- Fixed member of a drawer-type slide for a rack-mounted PC. Datum: rear end x = 0, centre line y = 0, back face z = 0. Length up to 508 mm.
- Two rows of 5 mm balls run in it, centres at y = ±19.55, z = 7.5. They sit in plastic strips spanning y = 17.95 to 19.95.
- Strips and moving rail enter from the front. Afterwards the strips must stop at x = 494 under 50 N each.
- The moving rail's underside is at z = 2, but rises to z = 3.5 over the middle 12.4 mm. There it passes over the nuts of the bracket screws, which stand 2 mm high on the web.
- Worst ball load: 115 N, across the rail's height.
- A rubber buffer with an 11.7 × 1 mm slot has to be held at x = 7 to 8, up to z = 10.8.
- The innermost rail needs a hard stop at x = 1. It reaches down to about z = 5.
- Two brackets clamp on the back with M4 screws on the centre line, in several positions.
- Indoors, some condensation. 100,000 a year.

Half a metre of constant section, 100,000 times a year, is roll-forming work. I use 1 mm DC01, pierced in the flat and zinc-plated against condensation.

The web turns up at 60° into a race of 2.55 mm radius, which wraps 50° over the ball and so holds the moving rail sideways as well.

An end press turns up two features at the rear. A wall 34 mm wide and 7 mm high is the hard stop; it overlaps the innermost rail by about 2 mm. A tab 12.5 mm wide, lanced from the web, holds the buffer with 0.8 mm of grip.

The front 6 mm of each race is slit and pressed in to y = 18.4, which reaches 1.55 mm into the strip's path. This has to wait until strips and rail are inside.

Seven 5 mm holes and a set of short slots along the centre line give the brackets their positions. Two of the slots lie on each of two U-cut tongues.

The model, in CadQuery:

```python
"""Outer rail."""

from math import cos, pi, radians, sin
import cadquery as cq

BALL_D, BALL_Z = 5, 7.5
RACE_R = BALL_D / 2 + 0.05  # the races are gauged, and the play is set by the grade of the balls
LIP = 1.25
OUTER_L, OUTER_H, OUTER_T = 500, 46.2, 1
OUTER_SLOPE, OUTER_BEND_R, OUTER_WRAP = 60, 1.5, 50
OUTER_BALL_Y = OUTER_H / 2 - OUTER_T - RACE_R
SCREW_X = (42.5, 121.5, 361.5, 460)  # the holes that the brackets are screwed to as sold
TONGUE_X, TONGUE_L, TONGUE_W, TONGUE_SLIT = (55, 374.5), 28.5, 16, 2
FIX_W, FIX_HOLE_X = 5, (*SCREW_X, 138.5, 171, 468.5)
FIX_SLOTS = [(107, 10), (426.5, 10), (443.5, 8.5)]  # middle, length
FIX_SLOTS += [(root + x, length) for root in TONGUE_X for x, length in ((5.5, 8.5), (21, 6.5))]
WALL_W, WALL_H, WALL_ROOT = 34, 7, 2 * OUTER_T  # rear end wall; the inner rail lands on it once the buffers have given way
PEG_X, PEG_W, PEG_H, PEG_SLIT = 7, 12.5, 9.8, 1.2  # tab that carries the bumper
CRIMP_L, CRIMP_R, CRIMP_Y, CRIMP_Z = 6, 4, 18.4, 7  # the front ends of the races are slit and pressed across the ball tracks
CRIMP_X, CRIMP_ROOT_Y, CRIMP_TOP = OUTER_L - CRIMP_L, 20.8, 11


def sind(angle):
    return sin(radians(angle))


def cosd(angle):
    return cos(radians(angle))


def outer_section():
    rise = BALL_Z - OUTER_T - RACE_R * cosd(OUTER_SLOPE) - OUTER_BEND_R * (1 - cosd(OUTER_SLOPE))
    slope = rise / sind(OUTER_SLOPE)
    web = OUTER_BALL_Y + (RACE_R - OUTER_BEND_R) * sind(OUTER_SLOPE) - slope * cosd(OUTER_SLOPE)
    return [(web, OUTER_SLOPE, OUTER_BEND_R), (slope, 90 - OUTER_SLOPE + OUTER_WRAP, RACE_R), (LIP, 0, 0)]


def strip_side(path, t, lift):
    """The lines (start, end) and arcs (start, middle, end) of one side of a strip that bends upwards."""
    at, heading, side = (0, lift), 0, []
    for flat, angle, r in path:
        if flat:
            end = (at[0] + flat * cosd(heading), at[1] + flat * sind(heading))
            side.append((at, end))
            at = end
        if angle:
            radius = r + t - lift
            cx, cy = at[0] - radius * sind(heading), at[1] + radius * cosd(heading)
            middle, end = [
                (cx + radius * sind(turn), cy - radius * cosd(turn))
                for turn in (heading + angle / 2, heading + angle)
            ]
            side.append((at, middle, end))
            at = end
            heading += angle
    return side


def strip_outline(workplane, path, t):
    """The cut face of a strip of thickness t that starts with its underside at the origin."""
    lower, upper = strip_side(path, t, 0), strip_side(path, t, t)
    back = [points[::-1] for points in reversed(upper)]
    outline = workplane.moveTo(0, 0)
    for _, *points in lower + [(lower[-1][-1], back[0][0])] + back:
        outline = outline.threePointArc(*points) if len(points) == 2 else outline.lineTo(*points[0])
    return outline.close()


def both_sides(half):
    """The corners of an outline that is symmetric about the centre line."""
    return half + [(x, -y, r) for x, y, r in reversed(half)]


def rounded(corners):
    """A cutter for the web from its corners (x, y, radius)."""
    cutter = cq.Workplane("XY").polyline([corner[:2] for corner in corners]).close().extrude(OUTER_T)
    for x, y, r in corners:
        if r:
            cutter = cutter.edges(cq.selectors.NearestToPointSelector((x, y, OUTER_T / 2))).fillet(r)
    return cutter


def channel(path, t, start, end):
    """A symmetric section, from x = start to end."""
    half = strip_outline(cq.Workplane("YZ", origin=(start, 0, 0)), path, t).extrude(end - start)
    return half.union(half.mirror("XZ"))


def turned_end(width, height, t, r):
    """A web's end from its root, bent up to a height over all."""
    workplane = cq.Workplane("XZ", origin=(0, width / 2, 0))
    return strip_outline(workplane, [(0, 90, r), (height - r - t, 0, 0)], t).extrude(width)


def lance_tip(x, height, t):
    """Where the window of a lanced tab ends."""
    return x + height - t + pi / 2 * t


def lance(x, width, height, t):
    """A tab sheared from the web, and stood up with its rear face at x: (window, tab)."""
    root = x - t / 2
    window = cq.Workplane("XY", origin=(root, 0, 0)).box(
        lance_tip(x, height, t) - root, width, t, centered=(False, True, False)
    )
    return window, turned_end(width, height + t, t, t / 2).translate((root, 0, 0))


def tongue_slit(root):
    tip, side, cut = root + TONGUE_L, TONGUE_W / 2, TONGUE_SLIT
    half = [(tip, side, cut), (root, side, 0.8), (root, side + cut, 0.8), (tip + cut, side + cut, 2 * cut)]
    return both_sides(half)


def peg_slit():
    root, tip, side, cut = PEG_X - OUTER_T, lance_tip(PEG_X, PEG_H, OUTER_T), PEG_W / 2, PEG_SLIT
    return both_sides([(tip, side, 0), (root, side, 0), (root, side + cut, 0), (tip + cut, side + cut, 0)])


def open_outer_rail():
    """The outer rail before its races are crimped."""
    wall = turned_end(WALL_W, WALL_H, OUTER_T, OUTER_T).rotate((0, 0, 0), (0, 0, 1), 180)
    rail = channel(outer_section(), OUTER_T, WALL_ROOT, OUTER_L).union(wall.translate((WALL_ROOT, 0, 0)))
    rail = rail.cut(
        cq.Workplane("XY").pushPoints([(x, 0) for x in FIX_HOLE_X]).circle(FIX_W / 2).extrude(OUTER_T)
    )
    for x, length in FIX_SLOTS:
        rail = rail.cut(cq.Workplane("XY", origin=(x, 0, 0)).slot2D(length, FIX_W).extrude(OUTER_T))
    for root in TONGUE_X:
        rail = rail.cut(rounded(tongue_slit(root)))
    rail = rail.cut(rounded(peg_slit()))
    window, peg = lance(PEG_X, PEG_W, PEG_H, OUTER_T)
    return rail.cut(window).union(peg)


def crimp_rods(r):
    """A round bar beside each race, over the length of the crimp."""
    y = CRIMP_Y + OUTER_T + CRIMP_R
    return (
        cq.Workplane("YZ", origin=(CRIMP_X, 0, 0))
        .pushPoints([(-y, CRIMP_Z), (y, CRIMP_Z)])
        .circle(r)
        .extrude(CRIMP_L)
    )


crimp_limits = (
    cq.Workplane("YZ", origin=(CRIMP_X, 0, 0)).rect(2 * CRIMP_ROOT_Y, 2 * CRIMP_TOP).extrude(CRIMP_L)
)

result = (
    open_outer_rail()
    .union(crimp_rods(CRIMP_R + OUTER_T).intersect(crimp_limits))
    .cut(crimp_rods(CRIMP_R))
)
```
